- End stop for a gripper's sliding plate, at the open end of its stroke.
- Sits on the end face of a hardened guide rod, 25 mm across, with an M8 thread in its centre.
- The sliding plate runs along the rod with a 27 mm hole round it, and must not come off.
- An air drive pushes the plate outwards with 440 N at up to 200 mm/s, shared by two rods.
- The plate is aluminium 6061-T6, and weighs about 12 kg with the apron and jaws that it carries.
- The M8 button screw that holds it has a head 14 mm across.
- Damp air, and a stop at every wide opening.
- Four in each machine, 80 a year.

The hole in the plate is larger than the rod, so the stop must reach well past 27 mm. An ordinary M8 washer is 16 mm across and would slip through.

I turn a disc 34 mm across and 4 mm thick from C45 bar. It overlaps the hole's edge by 3.5 mm all round. Inside its chamfer the contact ring is π/4 x (33² - 27²) = 283 mm², so the steady push of 220 N presses it with only 0.8 MPa. The blow is harder: 12 kg at 200 mm/s carry 0.24 J, and the drive adds 0.04 J if plate, disc and screw give 0.1 mm together, which is my assumption. The force then peaks at 2 x 0.28 J / 0.1 mm = 5600 N, or 2800 N on each rod. That is 10 MPa on the ring, far below the 240 MPa or so at which the plate yields, so it isn't marked.

The bore is 9 mm for the M8 screw, whose head bears fully on the disc. Chamfers of 0.5 mm on the outer edges take off the burr. Zinc plating protects it from damp.

The model, in CadQuery:

```python
"""Rod washer."""

import cadquery as cq

CLEAR = {4: 4.5, 5: 5.5, 6: 6.6, 8: 9, 10: 11, 12: 13.5, 16: 17.5, 20: 22}
LEAD_IN = 0.5
ROD_WASHER_D = 34
ROD_WASHER_T = 4

d = ROD_WASHER_D
bore = CLEAR[8]
length = ROD_WASHER_T

result = (
    cq.Workplane("XY")
    .circle(d / 2)
    .extrude(length)
    .faces("<Z or >Z")
    .edges()
    .chamfer(LEAD_IN)
    .faces(">Z")
    .workplane()
    .hole(bore)
)
```
